- The moving platform of a small delta robot: six rods carry it, and it carries a motor that turns the tool. It is designed for 30 m/s² with a 0.5 kg part.
- Datum: tool axis, and the plane of the rods' balls, z 0.
- Six ball studs, M5 x 8, in three opposed pairs 41 mm from the axis, at 30°, 150° and 270°. Each pair's seats are 35 mm apart. A rod can pull with 140 N before it lets go.
- Motor above, face at z 8: pilot 22 x 2, four M2.5 threads on a 23 mm square, screws from below.
- Two bearings 10 x 19 x 5 on the axis, z -7 to 3. A 13 mm tool shaft comes up from below.
- A conduit clip at 90°: M3 screw 38 mm out, 2.4 mm peg 30 mm out, foot at z 4, since springs swing above it.
- 120 a year.

Every gram here is accelerated, so the shape is a three-armed star that joins the studs to the motor. I first chose 7075 for its stronger threads, but the six studs don't need them. A rod lets go at 140 N. Its ball stands 13.5 mm off the seat and the stud's collar bears at least 4 mm from the stud's axis, so the thread is drawn with at most 140 x 13.5 / 4 = 470 N. Nearly 6 mm of M5 thread in 6061-T6, some 64 mm² in shear at 200 N/mm², holds over 10 kN. So mill it from 6061-T6, which costs less and is 4% lighter.

The arms are 35 mm wide, the distance between the stud seats, and 16 mm thick. Each has a 12 x 22 mm window, with 6.5 mm left on either side.

The motor's 22 mm pilot and the 19 mm bearing seat are bored from above in one set-up, so motor and tool shaft share an axis. The seat stops 1 mm short of the underside, and that lip, open to 17 mm, keeps the bearings from dropping out. The motor's screws are sunk 7 mm from below.

A 10 mm wide ear at 90° carries the clip, stepped down 4 mm so that the springs pass. A jig places the six stud threads.

The part in FreeCAD (millimetres):

```python
"""Platform."""

import math
import FreeCAD as App
import Part
from FreeCAD import Vector

LEG_ANGLES = (270, 30, 150)
PLATFORM_R = 41
CROSS_L = 35
STUD_THREAD = 8
PLATFORM_T, PLATFORM_ROUND, PLATFORM_BORE, PLATFORM_WINDOW = 16, 6, 17, (27, 12, 22)
SPINDLE_BEARING = (10, 19, 5)
SPINDLE_BEARING_Z = (-7, -2)
STEPPER_PILOT = 22
STEPPER_PITCH = 23
STEPPER_SINK = (5, 7)
PILOT_DEPTH = 2.5
CLIP_Y = 38
CLIP_PEG = 8
EAR_W = 10
EAR_STEP_Y, EAR_STEP = 27, 4  # the clip stands on a step, so that the springs and their anchors swing over it
PITCH = {2.5: 0.45, 3: 0.5, 4: 0.7, 5: 0.8, 6: 1, 8: 1.25, 10: 1.5, 12: 1.75}
CLEAR = {2.5: 2.9, 3: 3.4, 4: 4.5, 5: 5.5, 6: 6.6, 8: 9}
TAP_DRILL = {2.5: 2.05, 3: 2.5, 4: 3.3, 5: 4.2, 6: 5, 8: 6.8, 10: 8.5}
LEAD_IN = 0.5
POINT = 0.3  # height of a drill's point, in diameters
Y = Vector(0, 1, 0)
Z = Vector(0, 0, 1)


def corners_of(length, width):
    return [(a * length / 2, b * width / 2) for a in (-1, 1) for b in (-1, 1)]


def figure(corners, z=0):
    """A polygon; a third number rounds that corner."""
    points = [Vector(c[0], c[1], z) for c in corners]
    pieces = []
    for i, corner in enumerate(corners):
        p = points[i]
        if len(corner) < 3:
            pieces.append([p])
            continue
        radius = corner[2]
        before = (points[i - 1] - p).normalize()
        after = (points[(i + 1) % len(points)] - p).normalize()
        half_angle = before.getAngle(after) / 2
        reach = radius / math.tan(half_angle)
        middle = (before + after).normalize() * (radius / math.sin(half_angle) - radius)
        pieces.append([p + before * reach, p + middle, p + after * reach])
    edges = []
    for i, piece in enumerate(pieces):
        if len(piece) == 3:
            edges.append(Part.Arc(*piece).toShape())
        edges.append(Part.LineSegment(piece[-1], pieces[(i + 1) % len(pieces)][0]).toShape())
    return Part.Face(Part.Wire(edges))


def bore(d, depth, at, out=Z):
    return Part.makeCylinder(d / 2, depth, at, out * -1)


def through(d, points):
    return [bore(d, PLATFORM_T, Vector(x, y, PLATFORM_T / 2)) for x, y in points]


def lead_in(d, at, size=LEAD_IN):
    return Part.makeCone(d / 2, d / 2 + size, size, at - Z * size)


def drilled(d, depth, at, out=Z):
    point = Part.makeCone(d / 2, 0, POINT * d, at - out * depth, out * -1)
    return bore(d, depth, at, out).fuse(point)


def tapped(size, depth, at, out=Z):
    return bore(size, depth, at, out).fuse(drilled(TAP_DRILL[size], depth + 2 * PITCH[size], at, out))


def on_legs(points):
    """Points given as (outward, sideways) of one leg, for all three."""
    turned = [App.Rotation(Z, a).multVec(Vector(p[0], p[1], 0)) for a in LEG_ANGLES for p in points]
    return [(p.x, p.y) for p in turned]


PLATFORM_TIP = PLATFORM_R + PLATFORM_T / 2
STEPPER_SCREWS = corners_of(STEPPER_PITCH, STEPPER_PITCH)

half, top = CROSS_L / 2, PLATFORM_T / 2
seat = SPINDLE_BEARING[1]
fork = half / math.tan(math.radians(60))
star = on_legs([(fork, -half), (PLATFORM_TIP, -half), (PLATFORM_TIP, half)])
root = 2 * fork + EAR_W / 2 * math.tan(math.radians(30))
ear = [(EAR_W / 2, root, 3.5), (EAR_W / 2, CLIP_Y + 5, 3), (-EAR_W / 2, CLIP_Y + 5, 3), (-EAR_W / 2, root, 3.5)]  # carries the conduit's clip

outline = figure([(*star[0], 10), *star[1:3], (*star[3], 10), *star[4:6], *ear, *star[7:]], -top)
platform = outline.extrude(Z * PLATFORM_T)
tips = [e for e in platform.Edges if abs(math.hypot(e.CenterOfMass.x, e.CenterOfMass.y) - PLATFORM_TIP) < 0.01]
platform = platform.makeFillet(PLATFORM_ROUND, tips)

away, length, width = PLATFORM_WINDOW
window = figure(
    [(away + a * length / 2, b * width / 2, 3.5) for a, b in ((-1, -1), (1, -1), (1, 1), (-1, 1))], -top
).extrude(Z * PLATFORM_T)
platform = platform.cut([window.rotated(Vector(0, 0, 0), Z, a) for a in LEG_ANGLES])

platform = platform.cut(through(PLATFORM_BORE, [(0, 0)]))
platform = platform.cut(through(CLEAR[2.5], STEPPER_SCREWS))
platform = platform.cut(Part.makeBox(2 * EAR_W, CLIP_Y, EAR_STEP, Vector(-EAR_W, EAR_STEP_Y, top - EAR_STEP)))
platform = platform.cut(through(3, [(0, CLIP_Y)]))
platform = platform.cut(drilled(2.5, 4, Vector(0, CLIP_Y - CLIP_PEG, top - EAR_STEP)))

platform = platform.cut(bore(STEPPER_PILOT, PILOT_DEPTH, Vector(0, 0, top)))
platform = platform.cut(bore(seat, top - SPINDLE_BEARING_Z[0], Vector(0, 0, top)))
platform = platform.cut(lead_in(seat, Vector(0, 0, top - PILOT_DEPTH), 0.3))
platform = platform.cut([bore(*STEPPER_SINK, Vector(x, y, -top), Z * -1) for x, y in STEPPER_SCREWS])

for a in LEG_ANGLES:
    turn = App.Rotation(Z, a)
    for s in (-1, 1):
        at = turn.multVec(Vector(PLATFORM_R, s * half, 0))
        platform = platform.cut(tapped(5, STUD_THREAD + 1.5, at, turn.multVec(Y * s)))

result = platform.removeSplitter()
Part.show(result)
```
